- Front half of a toy astronaut's helmet, chest and pelvis. It closes on a back half and traps his limbs.
- Datum: middle of the hip axis; x sideways, z up, front is -y; the halves meet at y 0; mm.
- Back half: locating holes, 2.1 across and 4 deep, at (±6, 11) and (0, 48.3) in x and z.
- Arms: 6 mm pegs on the axis z 19.5, widened by a fillet to 7 across in the last 0.5 before the arm's face. Arm faces at x ±12.6; peg heads, 8.2 across, from x ±7.6 inward.
- Legs: 5 mm pegs at z 0. Leg faces at x ±4; peg heads, 7.2 across, from x ±1.4 inward.
- O-rings of 1.5 cord on all pegs must hold the limbs where they are put.
- A black visor, 1.4 thick, covers the face.
- Room: 55 above the hip axis, under the rover's roof.
- Load: 67 N pull on any limb.
- 50,000 a year.

Splitting the body through the limb axes lets the headed pegs be laid in, then locked by the second half. The shell is ABS, which welds along the seam and takes cement at the visor. It moulds with 1.5 mm walls.

Each shoulder has a bearing 4.8 mm long. A groove in it, 1.8 wide and 8.4 across, leaves 1.2 mm for the 1.5 mm cord, so the ring grips the peg. The peg's head bears on the bearing's inner end, and a pull doesn't reach the ring. Over the whole circle the head has about 22 mm², so 67 N gives 3 MPa. At the hips there is room only for a 1.3 mm wall, with the ring squeezed endwise outside it.

Three pins, 1.9 mm across and 2.5 long, find the back half's holes.

The visor lies in a recess on a 1.2 mm bed, so it is cemented over its whole area. The bed widens toward the front, so that the core can draw. The helmet ends 54 mm above the hips.

The part in CadQuery (millimetres):

```python
"""Torso front."""

import math
import cadquery as cq

DRAFT = 1.0
SLOPE = math.tan(math.radians(DRAFT))
DEEP = 0.6 * SLOPE  # the smaller draft of deep ribs and core pins
BOND = 0.1  # play in a seat that is cemented or welded
PEG_D, SHOULDER_PEG_D, PEG_PLAY, RING_CORD, RING_GAP = 5, 6, 0.3, 1.5, 1.2
GLAND_L = 1.8
SHELL, HEAD_Z, HELMET_R = 1.5, 39, 14.8
VISOR_SUNK, VISOR_T, VISOR_BED = 0.3, 1.4, 1.2  # the visor lies on a bed in the helmet
SEAM_PINS = ((-6, 11), (6, 11), (0, 48.3))
SHOULDER_X = 12.6
SHOULDER_Z = 19.5
PELVIS_X = 3.8
PELVIS_R = 5.6
SHOULDER_WALL = 4.8
HIP_WALL = (1.4, 2.8)
SHOULDER_SEAT = 5.5
SHOULDER_GLAND_X = 10.1
RIGHT, LEFT = -1, 1


def along(points, x0, x1):
    """A polygon drawn in y and z, run from x0 to x1."""
    return cq.Workplane("YZ", origin=(x0, 0, 0)).polyline(points).close().extrude(x1 - x0)


def oblong(x0, x1, y0, y1):
    return [(x0, y0), (x1, y0), (x1, y1), (x0, y1)]


def inward(points, by):
    """An anticlockwise polygon with each side moved in by so much."""
    out = []
    for before, here, after in zip(points[-1:] + points[:-1], points, points[1:] + points[:1]):
        a = (cq.Vector(*here) - cq.Vector(*before)).normalized()
        b = (cq.Vector(*after) - cq.Vector(*here)).normalized()
        shift = cq.Vector(-a.y - b.y, a.x + b.x) * (by / (1 + a.dot(b)))
        out.append((here[0] + shift.x, here[1] + shift.y))
    return out


def drafted(points, y0, y1, slope=SLOPE):
    """A prism on an anticlockwise polygon, drawn in x and z, that narrows from y0 to y1."""
    return (
        cq.Workplane("XZ", origin=(0, y0, 0))
        .polyline(points)
        .close()
        .workplane(offset=y0 - y1)
        .polyline(inward(points, abs(y1 - y0) * slope))
        .close()
        .loft(ruled=True)
    )


def rod(start, end, d, end_d=None):
    """A cylinder, or a cone, from one point to another."""
    start = cq.Vector(*start)
    way = cq.Vector(*end) - start
    if end_d:
        return cq.Workplane(obj=cq.Solid.makeCone(d / 2, end_d / 2, way.Length, start, way))
    return cq.Workplane(obj=cq.Solid.makeCylinder(d / 2, way.Length, start, way))


def both_sides(half):
    """A closed outline from the points of its half, mirrored in the first coordinate."""
    return half + [(-u, v) for u, v in reversed(half)]


def half_oval(profile, depth):
    """The front half of a turned body, its depth scaled by that ratio."""
    half = profile.revolve(180, (0, 0, 0), (0, -1, 0)).val()
    scale = cq.Matrix([[1, 0, 0, 0], [0, depth, 0, 0], [0, 0, 1, 0], [0, 0, 0, 1]])
    return cq.Workplane(obj=half.transformGeometry(scale))


def helmet(inset=0):
    r, depth = HELMET_R - inset, 17.2 - inset
    return (
        cq.Workplane("YZ", origin=(0, 0, HEAD_Z))
        .lineTo(-depth, 0)
        .ellipseArc(depth, r, 180, 270)
        .close()
        .revolve(360, (0, 0, 0), (1, 0, 0))
    )


def torso_body(inset=0):
    """The front half of the helmet, chest and pelvis, less inset."""
    chest = cq.Workplane("XZ").moveTo(0, 5.9 + inset)
    if inset:
        chest = chest.lineTo(10.8 - inset, 6.4 + inset)
    else:
        chest = chest.lineTo(10.6, 6.4).threePointArc((11.7, 7.2), (11.4, 8.4))
    chest = (
        chest.lineTo(11.4 - inset, 8.5 + inset / 3)
        .spline([(12.3 - inset, 15), (12.2 - inset, 22), (11.4 - inset, 28)], includeCurrent=True)
        .lineTo(0, 29)
        .close()
    )
    collar = (
        cq.Workplane("XZ")
        .moveTo(0, 23 + inset)
        .lineTo(11 - inset, 24.4 + inset / 2)
        .threePointArc((12.5 - inset, 27), (12.9 - inset, 29.6))
        .lineTo(12.2 - inset, 31)
        .lineTo(0, 32)
        .close()
    )
    r = PELVIS_R - inset
    crotch = (
        cq.Workplane("YZ", origin=(-5, 0, 0))
        .moveTo(r, 0)
        .spline([(0.7 * r, -0.7 * r), (0, -r), (-0.7 * r, -0.7 * r), (-r, 0)], includeCurrent=True)
        .lineTo(-r - 1, 8.5)
        .lineTo(r + 1, 8.5)
        .close()
        .extrude(10)
    )
    half = PELVIS_X - inset / SHELL * (PELVIS_X - HIP_WALL[0] - 0.1)
    pelvis = drafted(oblong(-half, half, -11, 11), 0, -8, 1.5 * SLOPE).intersect(crotch)
    return half_oval(chest, 0.93).union(half_oval(collar, 1.1)).union(helmet(inset)).union(pelvis)


def visor_window():
    """All that lies behind the visor, seen from the front."""
    brow = [(16, 30), (16, 49.2), (8.8, 49.2), (2.8, 43.6)]
    side = along([(-20, 25), (-12, 25), (-2, 39.5), (-2, 52), (-20, 52)], -18, 18)
    return drafted(inward(both_sides(brow), -0.2), -20, 1).intersect(side)


def visor_recess():
    return visor_window().cut(helmet(VISOR_SUNK + VISOR_T + BOND))


def visor_bed():
    """The wall behind the visor; it widens toward the front, for the core's draft."""
    brow = [(18, 29), (18, 50.2), (8.3, 50.2), (2.3, 44.6)]
    side = along([(-20, 28), (-8, 28), (0, 39), (0, 52), (-20, 52)], -19, 19)
    bed = drafted(both_sides(brow), 1, -20, -SLOPE).intersect(side)
    return bed.cut(helmet(VISOR_SUNK + VISOR_T + BOND + VISOR_BED))


def about_x(points):
    return cq.Workplane("XY").polyline(points).close().revolve(360, (0, 0, 0), (1, 0, 0))


def shoulder_gland():
    """A groove in the left shoulder's bearing, which squeezes the O-ring onto the peg; its floor has a lead-in at the seam"""
    bore, floor = SHOULDER_PEG_D / 2, SHOULDER_PEG_D / 2 + RING_GAP
    x0, x1 = SHOULDER_GLAND_X - GLAND_L / 2, SHOULDER_GLAND_X + GLAND_L / 2
    sides = about_x([(x0 - 0.1, 0), (x1 + 0.1, 0), (x1 + 0.1, bore), (x1 - 0.1, floor + RING_GAP), (x0 + 0.1, floor + RING_GAP), (x0 - 0.1, bore)])
    lead_in = along([(0, -floor - 0.3), (2, 0.8 - floor), (2, floor - 0.8), (0, floor + 0.3), (-2, floor - 0.8), (-2, 0.8 - floor)], x0 - 1, x1 + 1)
    return sides.intersect(rod((x0 - 1, 0, 0), (x1 + 1, 0, 0), 2 * floor).union(lead_in))


def limb_bores():
    """The bearings of the four pegs, a recess or groove for each ring, and room for the fillet at each shoulder peg's root"""
    hips = [rod((s * HIP_WALL[1], 0, 0), (s * 16, 0, 0), PEG_D + 2 * RING_CORD + 0.4) for s in (RIGHT, LEFT)]
    bore, gland = (SHOULDER_PEG_D + PEG_PLAY) / 2, shoulder_gland()
    half = [(16, 0), (16, bore + 0.5), (SHOULDER_X, bore + 0.5), (SHOULDER_X - 0.5, bore)]
    shoulders = about_x(both_sides(half)).union(gland).union(gland.mirror("YZ")).translate((0, 0, SHOULDER_Z))
    return [*hips, shoulders, rod((-16, 0, 0), (16, 0, 0), PEG_D + PEG_PLAY)]


near = cq.Workplane("XY").box(40, 25, 70, centered=(True, False, False)).translate((0, -25, -10))

part = torso_body()
crest = drafted(both_sides([(3, 44.6), (7, 56)]), 0, -20)
part = part.union(crest.intersect(helmet(-0.45)))
for s in (RIGHT, LEFT):
    shoulder = rod((s * 7, 0, SHOULDER_Z), (s * SHOULDER_X, 0, SHOULDER_Z), 15, 10.6)
    ear = rod((s * 9, 0, 33), (s * 14.5, 0, 33), 8.8, 7.4).union(rod((s * 14, 0, 33), (s * 15.1, 0, 33), 5.6, 4))
    part = part.union(shoulder.intersect(near)).union(ear.intersect(near))

plate = (
    cq.Workplane("XZ")
    .moveTo(0, 5)
    .lineTo(12, 7)
    .threePointArc((12.8, 12), (13.1, 18))
    .lineTo(0, 19)
    .close()
)
panel = cq.Workplane("XY").box(12.4, 10, 6).edges("|Y").fillet(2.2).translate((0, -10, 12.6))
part = part.union(panel.intersect(half_oval(plate, 0.93)))

# A raised strip runs down the pelvis
r = PELVIS_R + 0.4
strip = (
    cq.Workplane("YZ", origin=(-5, 0, 0))
    .moveTo(0, -r)
    .threePointArc((-0.7 * r, -0.7 * r), (-r, 0))
    .lineTo(-r - 1, 8.5)
    .lineTo(0, 8.5)
    .close()
    .extrude(10)
)
part = part.union(drafted(oblong(-1.7, 1.7, -4, 7), 0, -9).intersect(strip))

seat = oblong(SHOULDER_X - SHOULDER_WALL - 0.1, SHOULDER_X + 3, SHOULDER_Z - SHOULDER_SEAT, SHOULDER_Z + SHOULDER_SEAT)
seat = drafted(seat, -10, 0, DEEP)
part = part.cut(torso_body(SHELL).cut(seat).cut(seat.mirror("YZ")).cut(visor_bed()))
for bore in limb_bores():
    part = part.cut(bore)

# Pins that locate the weld
envelope = torso_body(SHELL / 2)
for x, z in SEAM_PINS:
    part = part.union(rod((x, 0, z), (x, -18, z), 4.2, 4.8).intersect(envelope))
    part = part.union(rod((x, 0, z), (x, 2.5, z), 1.9, 1.8))

result = part.cut(visor_recess())
```
